Behind the turret of a slewing robot the main cable harness comes down in an arch and has to be held clear of the casting.

The turret offers an upright flat pad with two M6 threads, 32 mm apart on a level line. The harness clamp belongs 168 mm behind the middle of those threads, at the same height. Its foot lies parallel to the pad, is 44 × 34 mm with corners of radius 4 and the long side level, and has two M6 inserts 28 mm apart on the same level line. The harness passes through it vertically.

Count on 300 N, mostly downward: the whole harness's 15 kg, doubled for acceleration. The gaiter moves beside the bracket with every slew, so nothing may chafe it. One per robot, 300 a year; indoors.

Pad and clamp lie in parallel planes with all four screws in one line, so a flat strap is enough, with no bends. It is laser-cut from 6 mm S235, tumbled to take off the burrs that would chafe the gaiter, and painted.

The outline is two round ends joined by tangents. The end at the turret has a radius of 24 and the end under the clamp 27, which backs the clamp's whole foot. All holes are 6.6 mm.

The load bends the strap on edge, where it is strong. At the nearer turret screw, 152 mm from the clamp, 300 N gives 45,600 / 2,350 = 19 MPa. If the whole 300 N came sideways, across the 6 mm, it would be 45,600 / 252 = 180 MPa, still below the yield of 235. That case sets the thickness.

CAD program (OpenSCAD, mm):

```openscad
// Tail bracket.

$fn = 180;

eps = 0.01;

HOLDER_SCREWS = [for (y = [-14, 14]) [0, y]];
BRACKET_T = 6;
TAIL_HOLDER = [-168, 0];

foot_pitch = 16;
screw_d = 6.6;

module rounds(d, points = [[0, 0]]) {
    for (p = points)
        translate(p)
            circle(d = d);
}

// The outline that a taut belt takes round circles [x, y, radius].
module belt(wheels) {
    hull()
        for (w = wheels)
            translate([w[0], w[1]])
                circle(r = w[2]);
}

difference() {
    linear_extrude(BRACKET_T)
        belt([[0, 0, foot_pitch + 8], [TAIL_HOLDER[0], TAIL_HOLDER[1], 27]]);

    translate([0, 0, -eps])
        linear_extrude(BRACKET_T + 2 * eps) {
            rounds(screw_d, [[-foot_pitch, 0], [foot_pitch, 0]]);
            translate(TAIL_HOLDER)
                rotate(90)
                    rounds(screw_d, HOLDER_SCREWS);
        }
}
```
